- Forty a year are needed.
- The part holds two proximity switches that see the top and the bottom of a 50 mm lift stroke.
- It stands on a level steel plate, the datum for heights.
- Switches: M12 x 1, 50 mm long, lying level, one above the other at 50 and 110 mm. Each is clamped by two nuts, 17 mm across flats and 4 mm thick.
- Each switch must be adjustable by 5 mm up and down.
- Target: a 30 mm round flag on a vertical axis. The switch faces stand 2 mm from its rim; the bracket's near face may stand 25 to 35 mm from the rim.
- Load: the switches' own weight, 30 g each, and the vehicle's shaking.

Two light switches need stiffness more than strength, because a shaking bracket would shift the switching point. A flat, upright plate of 6 mm S235 does it without a bend, and can be welded straight on to the plate below. It is cut by laser, slots included.

The plate is 40 mm wide and 132 mm high. Two upright slots, 12.4 mm wide with 10 mm between their end centres, stand at 50 and 110 mm and give the 5 mm of setting each way. Beside a slot 13.8 mm of plate remain, so the nuts bear on both edges. Above the upper slot there are still 10.8 mm.

CAD program (CadQuery, mm):

```python
"""Switch bracket, drawn lying flat: y is the height over the steel plate that it stands on, z the thickness.

BRIDGE_TOP, the top of that steel plate, and the flag's heights count from the floor.
"""

import cadquery as cq

PLATE = 6
BRIDGE_TOP = 395
LIFT = 50
FLAG_Z = 500
FLAG_T = 10
LIMIT_Z = (FLAG_Z + FLAG_T / 2, FLAG_Z - LIFT - FLAG_T / 2)  # where the flag's leading edge ends its travel


def make_switch_bracket():
    height = LIMIT_Z[0] + 22 - BRIDGE_TOP
    return (
        cq.Workplane("XY")
        .box(40, height, PLATE, centered=(True, False, False))
        .edges("|Z")
        .fillet(3)
        .pushPoints([(0, z - BRIDGE_TOP) for z in LIMIT_Z])
        .slot2D(10 + 12.4, 12.4, 90)  # each switch is set 5 mm either way
        .cutBlind(PLATE)
    )


result = make_switch_bracket()
```
